This is the cushion of a weight bench's seat, between a plywood board and a 1 mm cover. Datum: the board's front edge and underside.

- Board: 12 mm thick, 384 long, 320 wide at the front and 296 at the rear, its upper front edge rounded by 6 mm and its rear corners by 39 mm. The cushion is glued to it.
- The user sits with up to 2,500 N, sometimes close to the front edge.
- During leg exercises the backs of the knees hang over the front and must not feel the board, from above, ahead or below.
- As the seat is tipped up, its front only just passes two foam rollers, so the cushion may stand no more than 23 mm ahead of the board.
- At the rear, an upright back pad comes down over the seat. The cushion's top must fall to no more than 40 mm above the datum at the rear edge.
- The cover has a cross seam where the top changes slope.
- 3,000 a year.

The front edge decides this shape. Knees bend over it, so the cushion ends in a roll of 43 mm radius that stands 23 mm ahead of the board. The roll carries on underneath as a lip, which reaches about 60 mm back from the board's front edge. The board slides into the slot this leaves, and is wrapped on three sides.

Over the board lie 47 mm of foam. Spread over the whole board, 2,500 N is 0.02 MPa. Common seat foam is squeezed by 40% at about 0.005 MPa, so it would bottom out. No grade is set yet: the cushion must be ordered in a firm foam, with at least 0.015 MPa at 40%. A user near the front presses harder still, which is why the full depth runs right up to the roll.

Over the last 85 mm the top slopes down to about 36 mm above the datum, to make room for the upright back pad. A shallow groove where the slope begins takes the cover's seam.

The cushion is moulded in one piece, since cutting the roll and slot from sheet would take several glued layers. The mould needs a side core for the slot.

The part in FreeCAD (millimetres):

```python
"""Seat foam. X runs to the rear and Z up; the board's front edge and underside, the brief's datum, lie at x = -20, z = 2."""

import math

import FreeCAD as App
import Part
from FreeCAD import Vector

CLOTH = 1
BOARD_T = 12
EDGE = 13
CREASE = 20
STITCH = 1
NOSE_FOAM, NOSE_R = 25, 6  # the board runs into the roll, to 25 from the pad's outer skin (23 of it foam), and its edge is rounded
SEAT = dict(plan=((-60, 163, 0), (366, 150, 41)), top=((0, 63), (279, 63), (366, 40)), roll=45)  # nose set back to swing past the rollers


def nearest_edge(shape, point):
    """The edge whose middle lies nearest to the point."""
    return min(shape.Edges, key=lambda edge: edge.CenterOfMass.distanceToPoint(point))


def cross_holes(d, spots, length=200):
    """Holes right through along Y, at (x, z)."""
    return [Part.makeCylinder(d / 2, length, Vector(x, -length / 2, z), Vector(0, 1, 0)) for x, z in spots]


def plan(pad, inset):
    outline = [(x, -y) for x, y, _ in pad["plan"]] + [(x, y) for x, y, _ in pad["plan"][::-1]]
    points = [Vector(x, y, -50) for x, y in outline]
    face = Part.Face(Part.makePolygon(points + points[:1]))
    block = face.makeOffset2D(-inset, join=2).extrude(Vector(0, 0, 150))  # join 2: sharp corners

    x, y, radius = pad["plan"][-1]
    corners = [nearest_edge(block, Vector(x, side * y, 25)) for side in (-1, 1)]
    return block.makeFillet(radius - inset, corners)


def cushion(pad, inset):
    """The pad's body, so far under its outer skin."""
    top, roll = pad["top"], pad["roll"]
    (x0, z0), (x1, z1), (x2, z2) = top
    r = roll - inset
    roll_z = z0 - roll
    under = x0 + math.sqrt(r**2 - (roll_z - inset) ** 2)  # where the roll meets the underside

    points = [
        Vector(under, -200, inset),
        Vector(x2, -200, inset),
        Vector(x2, -200, z2 - inset),
        Vector(x1, -200, z1 - inset),
        Vector(x0, -200, z0 - inset),
    ]
    front = Part.Arc(points[-1], Vector(x0 - r, -200, roll_z), points[0]).toShape()
    profile = Part.Wire(Part.makePolygon(points).Edges + [front])
    side = Part.Face(profile).extrude(Vector(0, 400, 0))
    side = side.makeFillet(CREASE - inset, [nearest_edge(side, Vector(x1, 0, z1 - inset))])

    body = plan(pad, inset).common(side)
    body = body.makeFillet(EDGE - inset, [nearest_edge(body, Vector(x2, 0, z2))])  # runs on all round the top
    return body.cut(cross_holes(2 * (STITCH + inset), [top[1]], length=500))  # the seam along the crease


def board_room(pad):
    """The layer that the board lies in, from its nose to the rear."""
    nose = NOSE_FOAM - pad["roll"]
    room = Part.makeBox(1000, 500, BOARD_T, Vector(nose, -250, 2 * CLOTH))
    return room.makeFillet(NOSE_R, [nearest_edge(room, Vector(nose, 0, 2 * CLOTH + BOARD_T))])


pad = SEAT

result = cushion(pad, 2 * CLOTH).cut(board_room(pad))
Part.show(result)
```
